Please design the bracket that holds the end link of a small drag chain on a moulding-shop robot. The chain arches up from it and carries two air tubes and a cable.

Datum is the link's pivot.
- End link: 40 mm wide, 24 mm deep, square-edged, reaching 64 mm below the pivot. Two M4 through-holes, 14 mm apart, 56 mm below the pivot. The first moving link must swing freely.
- Carrying plate: vertical, with two M4 threads 18 mm apart, 96 mm below the pivot. Its upper edge is at least 79 mm below the pivot, so the link stands clear above it.
- At two of the four places on each robot, a cord grip 28 mm wide shares those two threads.

Chain and lines weigh about 0.6 kg. Hard braking pulls them sideways with about 15 N, roughly 200 mm above the pivot, and the arch also sways front to back. Dry, some dust. We need 600 a year, all alike.

The link stands wholly above the plate that carries it, so this is an upright cantilever. A flat 2 mm strip would whip front to back. Folding it into a channel 24 mm deep makes it about 300 times as stiff that way (10,200 against 32 mm⁴).

It is S235, laser-cut and bent twice, then zinc-plated. Inside it measures 44 mm, 2 mm more than the link on each side, so the link's square edges clear the 2 mm bend radii. The cord grip fits between the flanges too.

The channel runs from 5 mm below the pivot, which stays free, to 106 mm, 10 mm past the lower screws. All four holes are 4.5 mm and lie in the web. The link's nuts sit behind it, above the plate's edge, where there is room for them.

CAD program (build123d, mm):

```python
"""Chain bracket. A channel round a narrow chain's end link; the origin lies behind the web, level with the pivot."""

from collections import namedtuple
from build123d import *

CLEARANCE = {2.5: 2.9, 3: 3.4, 4: 4.5, 5: 5.5, 6: 6.6}
BRACKET_T = 2
BEND_R = 2
Chain = namedtuple("Chain", "name pitch w h inner_w inner_h pin bend hole_at holes")
NARROW = Chain("Narrow", 30, 40, 24, 28, 18, 7, 5.5, 56, (-7, 7))
CHANNEL_FROM, CHANNEL_L, CHANNEL_SCREWS = 5, 106, [(-9, -96), (9, -96)]


def front_plane(y=0):
    """Sketches in x and z, which are extruded toward the front."""
    return Plane.XZ.offset(-y)


def folded(plane, points, thickness, span, radius=BEND_R):
    """A bent strip: the points follow the middle of the sheet, the span lies along the plane's normal."""
    with BuildSketch(plane.offset(span[0])) as section:
        with BuildLine():
            FilletPolyline(*points, radius=radius + thickness / 2)
        trace(line_width=thickness)
    extrude(section.sketch, span[1] - span[0], dir=plane.z_dir)


half, side = BRACKET_T / 2, (NARROW.w + BRACKET_T) / 2 + BEND_R
with BuildPart() as bracket:
    folded(Plane.XY, [(-side, -NARROW.h), (-side, -half), (side, -half), (side, -NARROW.h)], BRACKET_T, (-CHANNEL_L, -CHANNEL_FROM))
    with BuildSketch(front_plane()):
        with Locations(*CHANNEL_SCREWS, *[(x, -NARROW.hole_at) for x in NARROW.holes]):
            Circle(CLEARANCE[4] / 2)
    extrude(amount=BRACKET_T, mode=Mode.SUBTRACT)

result = bracket.part
```
